- The tray hangs under a drone's frame and carries its battery, which is lifted in and out from above many times a day.
- Datum: centre of the tray's supporting face; x across, y rearward, z up.
- Battery: 9.5 kg, 230 mm wide, from y = −47 to 43, 320 mm tall.
- Two guide rails sit against faces at x = ±118. Each takes two 2.9 mm screws from outside, at y = 8, z = 22 and 94.
- Frame: flat underside at z = 117, with M5 screws at x = ±146, y = −3 and 41. Leg sockets clamp against the tray from below there.
- A plastic tank stands in front, its face at y = −57, and can bow back by about 3 mm.
- Worst load: a 2 g landing. Wet, dusty, pesticide.
- 100 a year.

A battery of 9.5 kg at 2 g presses with 186 N. One strip of 2 mm sheet, bent four times, makes floor, walls and flanges without a joint. 5052-H32 bends at the 2 mm inside radius used here.

The walls' inner faces are 236 mm apart, where the rails need them. The flanges turn outward to x = ±160 and are clamped between frame and leg sockets. Each carries 93 N at 27 mm from wall to screws: 2.5 N·m over (98 − 11) × 2² / 6 = 58 mm³, beside the screw holes, gives 43 MPa, far below yield.

The strip is 98 mm long, which supports the battery's whole 90 mm depth and leaves 8 mm to the tank, so a 3 mm bow doesn't touch.

Three 56 mm holes in the floor and six of 26 mm in each wall take out about 75 g. They are cut with the outline, and the floor's holes also let water out.

CAD program (CadQuery, mm):

```python
"""Battery tray."""

import cadquery as cq

Z_MID = 651
SHEET = 2
CLEAR = {3: 3.4, 4: 4.5, 5: 5.5, 6: 6.6}
PILOT_CLEAR = 3.2
FORK_H = 64
FLOOR_TOP = Z_MID - FORK_H / 2  # the tail
BEAM_X = 146
BEAM_W = 28
BEAM_OUT = BEAM_X + BEAM_W / 2
LEG_Y, SOCKET_HOLES = 146, 22
BEAM_HOLES = [(BEAM_X, LEG_Y + k * SOCKET_HOLES) for k in (-1, 1)]
BATTERY_Y = 125
BATTERY_Z = 500
TRAY_W, TRAY_BEND, TRAY_HOLES = 240, 2, (56, 26)
RAIL_SCREWS = (22, 94)
RAIL_SHIFT = 10


def both(points):
    """The right half's points and their mirror images."""
    return points + [(-x, y) for x, y in reversed(points) if x]


def along_y(corners):
    """Picks the edges along Y that pass through the given (x, z) corners."""
    return lambda e: any(
        abs(e.Center().x - x) < 0.01 and abs(e.Center().z - z) < 0.01 for x, z in corners
    )


TRAY_FLANGE = FLOOR_TOP - SHEET * 1.5 - BATTERY_Z
TRAY_L, TRAY_Y, TRAY_WINDOWS = 98, 127, [(x, 0) for x in (-72, 0, 72)]
TRAY_WALL_HOLES = [(TRAY_HOLES[1], y, z) for y in (-22, 31) for z in (22, 56, 90)] + [
    (PILOT_CLEAR, BATTERY_Y + RAIL_SHIFT - TRAY_Y, z) for z in RAIL_SCREWS
]


def make_battery_tray():
    top, under = TRAY_FLANGE + SHEET / 2, TRAY_FLANGE - SHEET / 2
    inner, outer = TRAY_W / 2 - SHEET, TRAY_W / 2
    upper_side = both([(BEAM_OUT, top), (inner, top), (inner, 0)])
    lower_side = both([(BEAM_OUT, under), (outer, under), (outer, -SHEET)])

    # bent sheet
    tray = (
        cq.Workplane("XZ")
        .polyline(upper_side + lower_side[::-1])
        .close()
        .extrude(TRAY_L / 2, both=True)
    )
    inside_bends = both([(outer, under), (inner, 0)])
    outside_bends = both([(inner, top), (outer, -SHEET)])
    tray = tray.edges("|Y").filter(along_y(inside_bends)).fillet(TRAY_BEND)
    tray = tray.edges("|Y").filter(along_y(outside_bends)).fillet(TRAY_BEND + SHEET)

    # beam screws and floor windows
    tray = tray.cut(
        cq.Workplane("XY")
        .pushPoints([(x, y - TRAY_Y) for x, y in both(BEAM_HOLES)])
        .circle(CLEAR[5] / 2)
        .extrude(TRAY_FLANGE + 2 * SHEET, both=True)
    )
    tray = tray.cut(
        cq.Workplane("XY")
        .pushPoints(TRAY_WINDOWS)
        .circle(TRAY_HOLES[0] / 2)
        .extrude(2 * SHEET, both=True)
    )

    # holes through both walls
    for d, y, z in TRAY_WALL_HOLES:
        tray = tray.cut(
            cq.Workplane("YZ").center(y, z).circle(d / 2).extrude(TRAY_W, both=True)
        )
    return tray


result = make_battery_tray()
```
